In a carrier's sprung wheel suspension, a steel tab on a rocker moves up and down round a fixed M8 bolt. One part round the bolt has to end the upward travel and hold the top of the spring. Heights are from the floor plate's upper face:

- The bolt reaches up to 87 mm, and takes a lock nut 9.2 mm high. It clamps with up to 10 kN.
- At mid-travel the tab lies from 21.5 to 27.5 mm. Its hole is 20 mm.
- A rubber ring, 30 x 20 x 5 mm, is fixed on each of its faces.
- The tab may rise by 16.5 mm, tilting by 3 degrees and shifting sideways by up to 2 mm.
- The spring stands on the tab: 32 mm inside, 38 outside, 61 free, 4.3 N/mm. It must press with about 81 N at mid-travel.
- The stop takes 520 N.

Nothing should need adjusting. Yearly need: 600.

If the part is clamped tight on the floor, its own lengths set both travel and preload, and nobody has to adjust anything. So I turn it in one piece from 6061-T6 bar.

The upper ring's top lies at 32.5 mm. Adding 16.5 of travel puts the stop shoulder at 49. The spring needs 81/4.3 = 19 mm of squeeze, so it is 42 long, and its seat lies at 27.5 + 42 = 69.5. A head of 39 mm diameter and 4 thick covers the spring, and ends at 73.5, which leaves 13.5 mm of bolt for the nut.

Below the shoulder the sleeve is 14 mm thick, 3 clear of the tab's hole all round, for its tilt and shift. Above it, 29 mm guides the spring with 1.5 of play and gives the ring a broad face. The bore is 8.5. The chamfered foot has 76 mm², so 10 kN makes 132 MPa, about half of the alloy's yield.

CAD program (CadQuery, mm):

```python
"""Stop sleeve. It is bolted tight on the floor plate, so its lengths alone set the rocker's travel and the spring's preload; z = 0 is its foot."""

import math
import cadquery as cq

LEAD_IN = 0.5
FLOOR_Z = 32
FLOOR_T = 3
PLATE_T = 6
FLOOR_TOP = FLOOR_Z + FLOOR_T
PIVOT_X = -220
SWING = 3
BUFFER_X = 78
BUFFER_D = 30
BUFFER_T = 5
TRAVEL = round(2 * (BUFFER_X + BUFFER_D / 2 - PIVOT_X) * math.tan(math.radians(SWING))) / 2  # each way, at the buffers
STOP_TAB_Z = FLOOR_TOP + TRAVEL + BUFFER_T
SPRING_L = 42
SPRING_Z = STOP_TAB_Z + PLATE_T
SLEEVE_D, SLEEVE_BORE, SLEEVE_GUIDE_D, SLEEVE_HEAD_D, SLEEVE_HEAD_T = 14, 8.5, 29, 39, 4
SLEEVE_L = PLATE_T + 2 * (BUFFER_T + TRAVEL)  # to the shoulder that the upper ring meets
SLEEVE_SEAT = SPRING_Z + SPRING_L - FLOOR_TOP  # to the spring's seat under the head


def half_section(points):
    """Half the section of a turned piece, as (diameter, z)."""
    return cq.Workplane("XZ").polyline([(d / 2, z) for d, z in points]).close()


c, top = LEAD_IN, SLEEVE_SEAT + SLEEVE_HEAD_T
result = half_section([(SLEEVE_BORE, 0), (SLEEVE_D - 2 * c, 0), (SLEEVE_D, c), (SLEEVE_D, SLEEVE_L),
                       (SLEEVE_GUIDE_D - 2 * c, SLEEVE_L), (SLEEVE_GUIDE_D, SLEEVE_L + c), (SLEEVE_GUIDE_D, SLEEVE_SEAT),
                       (SLEEVE_HEAD_D, SLEEVE_SEAT), (SLEEVE_HEAD_D, top), (SLEEVE_BORE, top)]).revolve(360, (0, 0, 0), (0, 1, 0))
```
